- A clear cover for the lamp at the tip of a drone's arm. The light must spread widely enough to show the craft's outline at dusk.
- Datum: the outer end face of the motor's mount, which is 41 mm across. The cover may not be wider.
- A 35 mm tube, up to 0.12 mm oversize, stands out 6 mm from that face.
- On the tube's end lies a round lamp board, 34 mm across and 1.6 mm thick, shining outward along the arm.
- The cover closes the tube against rain and spray.
- It takes knocks when the craft is carried.
- Make 1,200 a year.

Clear, tough and small at 1,200 a year means moulded polycarbonate.

The lens is a cup 39 mm across that slips over the tube's end and is bonded there. Its bore is 35.25 mm at the step and opens slightly toward the mouth, so it leaves the mould and still fits the largest tube. At 7.6 mm deep the bore steps in to about 32 mm. The mouth meets the mount as the step meets the board, since 6 + 1.6 = 7.6 mm.

The cup is 16 mm long with a 2 mm front, which leaves 6.4 mm of space over the board. The outside narrows toward the front as draft, and the front edge is rounded.

Twelve small prisms on the front, 1 mm high, spread the light round a plain 14 mm eye in the middle. Twelve half-round ribs run along the side; over them the lens is 40.4 mm across, just inside the mount.

Polycarbonate's life in crop chemicals is still to be tested.

The model, in build123d:

```python
"""Lamp lens."""

import math
from build123d import *

def tan(degrees):
    return math.tan(math.radians(degrees))


UP = (Align.CENTER, Align.CENTER, Align.MIN)
TUBE_BOND = 0.25  # play of a seat on a drawn tube, which is up to 0.12 over size
MOTOR_R = 700
TUBE_D = 35
TUBE_TIP = 752
MOUNT_TO = 46
LENS_D, LENS_L, LENS_WALL, LENS_STEP_D, LENS_RIBS, LENS_EYE_D, LENS_TAPER = 39, 16, 2, 32, 12, 14, 0.8
BOARD_T = 1.6
LENS_STEP = TUBE_TIP - MOTOR_R - MOUNT_TO + BOARD_T


def lens_room():
    """The inside of the lens, up Z from its mouth."""
    with BuildPart() as room:
        Cone((TUBE_D + TUBE_BOND) / 2 + LENS_STEP * tan(0.6), (TUBE_D + TUBE_BOND) / 2, LENS_STEP, align=UP)
        Cone(LENS_STEP_D / 2 + 0.3, LENS_STEP_D / 2 - 0.3, LENS_L - LENS_WALL, align=UP)
        fillet(room.edges().sort_by(Axis.Z)[-1], LENS_WALL / 2)
    return room.part


with BuildPart() as lens:
    Cone(LENS_D / 2, LENS_D / 2 - LENS_TAPER, LENS_L, align=UP)
    fillet(lens.edges().sort_by(Axis.Z)[-1], LENS_WALL)
    with BuildSketch(Plane.XY.offset(LENS_L)):  # prisms that spread the light, round a plain eye
        with PolarLocations((LENS_EYE_D + LENS_STEP_D) / 4 + 0.5, LENS_RIBS):
            Rectangle((LENS_STEP_D - LENS_EYE_D) / 2 - 3, 3)
        Circle(LENS_EYE_D / 2)
    extrude(amount=1, taper=30)
    with PolarLocations(LENS_D / 2 - 0.7, LENS_RIBS, 180 / LENS_RIBS):
        Cone(1.4, 0.7, LENS_L - 2 * LENS_WALL, align=UP)
    add(lens_room(), mode=Mode.SUBTRACT)

result = lens.part
```
